- Holds a guide shaft of a carton gripper's sliding jaw. Four stand along each of two shafts.
- Datum: the flat upright face of the beam that it stands on.
- The shaft is 30 mm h6, runs parallel to that face and has its axis 35 mm out.
- On most of them a flat side plate lies against the outer end, parallel to the beam's face and 66 mm from it. It must be clamped through to the beam. It carries the fixed jaw, whose grip puts up to 1.8 kN on a support's outer end, along the beam's face, and 2.8 kN in the robot's fastest swing.
- The closest supports are 55 mm apart along the shaft. The beam's face ends 35 mm below the shaft's axis.
- Allow 2 kN across the shaft, reversing with each grip. Ends are held by collars, so no axial grip is needed.
- Detergent dust; low mass wanted.
- 4,800 a year.

This is both a bearing block and a spacer, so a plain block of bar is enough: 30 x 60 mm aluminium, sawn a little long and milled at both ends to the 66 mm between beam and plate. A foot left as sawn could tilt the bore by more than the shaft's play, which is 0.034 mm at most. Then it is bored and drilled. At 4,800 a year, a shape that needs no casting or profile milling keeps the work short.

The 30 mm H7 bore crosses the block 35 mm from its foot. It leaves 20 mm of metal toward the beam, 16 mm toward the plate and 15 mm above and below. Under 2 kN on a 30 x 30 mm seat the pressure is only 2.2 MPa.

Two 9 mm holes run the full 66 mm, 22 mm above and below the shaft. Long M8 screws through them clamp side plate, support and beam together. At about 17 kN each and a friction of 0.15 they hold 5.1 kN sideways, against 4.8 kN from shaft and plate together in the fastest swing. That is close, so they must be tightened with a torque wrench. The plate's 2.8 kN, 66 mm out, and the shaft's 2 kN, 35 mm out, tip the block with 255 N m; the clamped foot, 60 mm high, stays closed up to about 340 N m. Only 2.5 mm remains between hole and bore, and the shaft presses on this web. That is acceptable, since 2.2 MPa across a 9 mm hole bends it with only about 15 MPa. At 30 mm wide, neighbours leave 25 mm between them.

The model, in build123d:

```python
"""Shaft support, laid on its foot: the beam's upright face is z = 0, with z pointing away from the beam. The shaft runs along x, and y is upright in use."""

import math
from collections import namedtuple
from build123d import *

LEAD_IN = 0.8
RING_LEAD = 30  # degrees from the axis
PITCH = {3: 0.5, 4: 0.7, 5: 0.8, 6: 1, 8: 1.25, 10: 1.5, 12: 1.75, 14: 2, 16: 2, 20: 2.5, 24: 3}
CLEAR = {3: 3.4, 4: 4.5, 5: 5.5, 6: 6.6, 8: 9, 10: 11, 12: 13.5, 14: 15.5, 16: 17.5, 20: 22, 24: 26}
ORIGIN = [(0, 0)]
TURN = {"+Z": (0, 0, 0), "-Z": (180, 0, 0), "+Y": (-90, 0, 0), "-Y": (90, 0, 0), "+X": (0, 90, 0), "-X": (0, -90, 0)}
UP = (Align.CENTER, Align.CENTER, Align.MIN)


def on(side, level, points=ORIGIN):
    """Places on the face that looks toward side, with z out of it. Points give the other two coordinates."""
    k = "XYZ".index(side[1])
    return [Location((*p[:k], level, *p[k:]), TURN[side]) for p in points]


def outline(points, plane=Plane.XY):
    """A sketch through corners (x, y) or (x, y, radius)."""
    corners = [p[:2] for p in points]
    clockwise = sum(a[0] * b[1] - a[1] * b[0] for a, b in zip(corners, corners[1:] + corners[:1])) < 0
    with BuildSketch(plane) as sketch:
        Polygon(*(corners[::-1] if clockwise else corners), align=None)
        for x, y, radius in (p for p in points if len(p) == 3):
            fillet(sketch.vertices().sort_by_distance((x, y, 0))[0], radius)
    return sketch.sketch


def turned(profile):
    """A half section (radius, z) revolved about z."""
    with BuildPart() as part:
        revolve(outline(profile, Plane.XZ), Axis.Z)
    return part.part


Cut = namedtuple("Cut", "kind side level points d depth rough lean", defaults=[0, 0])


def places_of(cut):
    return [Rot(0, -cut.lean, 0) * place for place in on(cut.side, cut.level, cut.points)]


def cut_profile(cut):
    r, deep = cut.d / 2, cut.depth
    if cut.kind in ("face", "back"):
        return [(0, 0), (r, 0), (r, deep), (0, deep)]
    if cut.kind == "clamp":
        return [(0, -deep), (r, -deep), (r, deep), (0, deep)]
    if cut.kind == "lead":
        return [(0, 0), (r + deep * math.tan(math.radians(RING_LEAD)), 0), (r, -deep), (0, -deep)]
    if cut.kind in ("seat", "line"):
        return [(0, 0), (r + LEAD_IN, 0), (r, -LEAD_IN), (r, -deep), (0, -deep)]
    if cut.kind == "spigot":
        return [(r - LEAD_IN, 0), (cut.rough / 2, 0), (cut.rough / 2, -deep), (r, -deep), (r, -LEAD_IN)]
    if cut.kind == "sink":
        head, hole = 1.12 * cut.d + 0.05, CLEAR[cut.d] / 2
        return [(0, 0), (head, 0), (hole, hole - head), (hole, -deep), (0, -deep)]
    if cut.kind in ("blind", "dowel"):
        return [(0, 0), (r, 0), (r, -deep - 0.5), (0, -deep - 0.5 - 0.6 * r)]
    if cut.kind == "tap":
        core, floor = r - PITCH[cut.d] / 2, deep + 2 * PITCH[cut.d]
        return [(0, 0), (r, 0), (r, -deep), (core, -deep), (core, -floor), (0, -floor)]
    return [(0, 0), (r, 0), (r, -deep), (0, -deep)]


def machine(cuts):
    """Takes the features out of the part that is being built."""
    tools = [turned(cut_profile(cut)) for cut in cuts]
    add([place * tool for cut, tool in zip(cuts, tools) for place in places_of(cut)], mode=Mode.SUBTRACT)


Bar = namedtuple("Bar", "width height length holes")


def through(kind, thickness, points, size):
    """Holes through a plate for screws of that size."""
    return Cut(kind, "+Z", thickness, points, CLEAR[size] if kind == "drill" else size, thickness)


BEAM_HALF = 370
CROSS_T = 15
GUIDE_SHAFT_D = 30
BLOCK_DEPTH = 66
CROSS_Y = BEAM_HALF + CROSS_T
GUIDE_Y = CROSS_Y + 35
SHAFT_SUPPORT = Bar(30, 60, BLOCK_DEPTH, [through("drill", BLOCK_DEPTH, [(0, -22), (0, 22)], 8), Cut("seat", "+X", 15, [(0, GUIDE_Y - CROSS_Y)], GUIDE_SHAFT_D, 30.5)])
bar = SHAFT_SUPPORT

with BuildPart() as part:
    Box(bar.width, bar.height, bar.length, align=UP)
    machine(bar.holes)

result = part.part
```
